Job: the ground plate of a left prosthetic foot for a 75 kg wearer. It should give at toe and heel, and not break.

Datum: the floor point under the ankle; x rearward, y toward the big toe's side, z up, mm. The plate bolts against a flat underside that slopes 2 degrees down toward the toe, at height 11.0 + 0.035x. Four M5 bolts sit at x -78 and -67, y ±23; their heads are 2.8 high and must stay off the floor. The backing is the nose of a leaf spring, 3 mm thick, and ends at x -124.5; ahead of x -100 nothing stiff lies over it, and it bends with the plate. Behind the bolts the leaf spring goes on above, and an 8 mm rubber bumper, 12 x 36, fills the gap at x 26.

Loads: 1230 N upward at x -165 or at x 55, millions of times. Wet and gritty ground.

The whole foot may be 290 long and 105 wide. We build 12 a year.

Every step bends this plate, so it needs a metal with real fatigue strength: 42CrMo4 at 45 HRC, good for an estimated 750 MPa from zero to peak on milled faces.

It is laser cut from plate and bent four times: down to the tread at toe and heel, and up to the sloping seat between. All that is done soft; it is then hardened and tempered, and the underside is milled to thickness, but for the bolts' seat. That seat carries up to 400 MPa at its front end, and the laser-cut edges carry the same stress as the milled face, so both must then be ground smooth, and the edges rounded by 0.5 mm, or the 750 MPa does not hold. The model still has these edges sharp. Just ahead of the backing the toe load gives 1230 N x 38 mm = 47 Nm. There the sole is 87 x 2.5 mm, or 91 mm³: about 515 MPa. Behind that the backing gives, and the moment in the sole grows to at most 1230 N x 65 mm = 80 Nm at x -100; there it is 75 x 4 mm, or 200 mm³: 400 MPa. Ahead of the backing the moment falls, so it thins to 1.5 mm at the toe, and likewise at the heel.

At the bolts it is 4 mm, because holes weaken it. Without a tread the heads clear the floor by 1.4 mm, but only unloaded. Under 1230 N the toe gives about 3.5 mm, and while the heel is still down that takes 3.5 x 110 / 196 = 2.0 mm off at the front bolts: the heads would touch. The 3 mm tread makes the clearance 4.4 mm, and leaves 2.4 mm under load. The outline is 261 x 91 mm. A window through the arch, under the leaf spring, saves mass. Paint keeps rust off only where nothing rubs. The ground would wear it off toe and heel, rust pits would then start cracks, and bare steel slips on a wet floor. So a 3 mm rubber tread, cut to the sole's outline, is bonded under it, from the toe's end to x -130 and from x 20 to the heel's end. Without it the sole must not be walked on. Worn to 1 mm, it leaves the bolt heads only 0.4 mm, and must be renewed. The tread is a piece of its own, and the model shows the steel alone, with the floor at z -3. The foot stands 3 mm higher for it, at the same slope, and whoever fits the leg takes that off its length.

The model, in build123d:

```python
"""Sole, without its tread. Its origin lies under the ankle, level with the steel's underside at toe and heel.
A 3 mm rubber tread is bonded under both, so the floor is at z -3. It is tapered to bend evenly. The leaf is the spring
that it is bolted against, and the frame is what lies over that."""

from collections import namedtuple
from math import cos, radians, tan
from build123d import *

ANKLE_Z = 66
FOOT_PITCH = 2  # the frame stands nose down; its sizes and the bolts' places are measured from the ankle axis, along this slope
FRAME_HALF = 31.5
FRAME_BOTTOM = -52
SOLE_BOLT_X, SOLE_BOLT_Y = (-80, -69), 23
LEAF_T = (3, 5, 4)
SOLE_ROOT_T, SOLE_ARCH_T, SOLE_TIP_T = 4, 2.5, 1.5
SOLE_KNEES, SOLE_BEND_R = (-164, -127, -60, 32), 20  # where it leaves its lowest level, meets the leaf, leaves it, and is down again
SOLE_ROOT_X, SOLE_ARCH_X, SOLE_ENDS = -101, -54, (-197, 66)  # where its full thickness begins, where the arch's does, and the ends of its section
SOLE_WINDOW, SOLE_WINDOW_R = ((-89, 17), (-64, 17), (-43, 24), (-22, 20), (18, 0)), 4  # x, half width: under the leaf
SOLE_OUTLINE = ((-195.5, 8), (-187.5, -20), (-162, -38.5), (-131, -46), (-93, -38.5), (-52, -32), (-14, -29.5), (28, -31), (54, -25),
                (65, 0), (54, 25), (26, 30.5), (-14, 29), (-55, 30.5), (-95, 34.5), (-122, 40), (-148, 45), (-180, 36.5))
SIDES = (-1, 1)
UP = (0, 0, 1)
AFT = (1, 0, 0)
FOOT = Pos(0, 0, ANKLE_Z) * Rot(0, -FOOT_PITCH, 0)
F_AFT, F_UP = [(Rot(0, -FOOT_PITCH, 0) * Pos(*way)).position for way in (AFT, UP)]


def outline(plane, *corners):
    """A polygon of corners (u, v) or (u, v, radius)."""
    with BuildSketch(plane) as sketch:
        Polygon(*[c[:2] for c in corners], align=None)
        for u, v, r in (c for c in corners if len(c) == 3):
            fillet(sketch.vertices().sort_by_distance((u, v, 0))[0], r)
    return sketch.sketch


def both_sides(*corners):
    """The corners, and back along their mirror image in the first axis."""
    return [*corners, *[(c[0], -c[1], *c[2:]) for c in corners[::-1]]]


def turned(*profile):
    """A body of revolution about z through (r, z)."""
    with BuildPart() as part:
        revolve(outline(Plane.XZ, *profile), Axis.Z)
    return part.part


def along(at, way):
    """The place that stands a piece's z axis at a point, along a direction."""
    return Location(Plane(at, z_dir=way))


Bore = namedtuple("Bore", "at way d depth blind fit sink thread pitch threaded", defaults=(False, False, 0, 0, 0, 0))


def cut_bores(bores):
    """Drills the holes in the piece that is being built."""
    for b in bores:
        r, mouth = b.d / 2, max(b.thread, b.d) / 2
        start = [(b.sink / 2, 0), (mouth, b.sink / 2 - mouth)] if b.sink else [(mouth, 0)]
        thread = [(mouth, b.threaded)] + [(r, b.threaded)] * b.blind if b.thread else []
        end = [(r, b.depth), (0, b.depth + r / tan(radians(70)))] if b.blind else [(r, b.depth)] * (not b.thread) + [(0, b.depth)]
        add(along(b.at, b.way) * turned((0, 0), *start, *thread, *end), mode=Mode.SUBTRACT)


SOLE_BOLTS = [(x, s * SOLE_BOLT_Y) for x in SOLE_BOLT_X for s in SIDES]
LEAF_UNDER = FRAME_BOTTOM - LEAF_T[0]
SOLE_UNDER = LEAF_UNDER - SOLE_ROOT_T
SOLE_BORES = [Bore(tuple((FOOT * Pos(x, y, SOLE_UNDER)).position), tuple(F_UP), 5.3, SOLE_ROOT_T) for x, y in SOLE_BOLTS]


def under_leaf(x, below=0):
    return x, ANKLE_Z + (LEAF_UNDER - below) / cos(radians(FOOT_PITCH)) + x * tan(radians(FOOT_PITCH))


SOLE_FACE = [(SOLE_ENDS[0], SOLE_TIP_T), (SOLE_KNEES[0], SOLE_TIP_T), under_leaf(SOLE_KNEES[1]), under_leaf(SOLE_KNEES[2]), (SOLE_KNEES[3], SOLE_ARCH_T), (SOLE_ENDS[1], SOLE_TIP_T)]
ARCH_SLOPE = (SOLE_FACE[3][1] - SOLE_ARCH_T) / (SOLE_KNEES[3] - SOLE_KNEES[2])


def on_arch(x, below=0):
    return x, SOLE_ARCH_T + (SOLE_KNEES[3] - x) * ARCH_SLOPE - below


def sole_side(plane):
    """The upper face is that of the bent plate; the lower one is milled, but for the bolts' seat."""
    lower = [(SOLE_ENDS[0], 0), (SOLE_KNEES[0], 0), under_leaf(SOLE_KNEES[1], SOLE_ARCH_T), under_leaf(SOLE_ROOT_X, SOLE_ROOT_T), under_leaf(SOLE_KNEES[2], SOLE_ROOT_T),
             on_arch(SOLE_ARCH_X, SOLE_ARCH_T), (SOLE_KNEES[3], 0), (SOLE_ENDS[1], 0)]
    blended = lambda face: [face[0], *[(*knee, SOLE_BEND_R) for knee in face[1:-1]], face[-1]]
    return outline(plane, *blended(lower), *blended(SOLE_FACE)[::-1])


def sole_plan():
    window = [(*corner, SOLE_WINDOW_R) for corner in SOLE_WINDOW]
    with BuildSketch() as sketch:
        with BuildLine():
            Spline(*SOLE_OUTLINE, periodic=True)
        make_face()
        add(outline(Plane.XY, window[-1], *both_sides(*window[-2::-1])), mode=Mode.SUBTRACT)
    return sketch.sketch


with BuildPart() as part:
    extrude(sole_side(Plane.XZ), 2 * FRAME_HALF, both=True)
    extrude(sole_plan(), ANKLE_Z, both=True, mode=Mode.INTERSECT)
    cut_bores(SOLE_BORES)

result = part.part
```
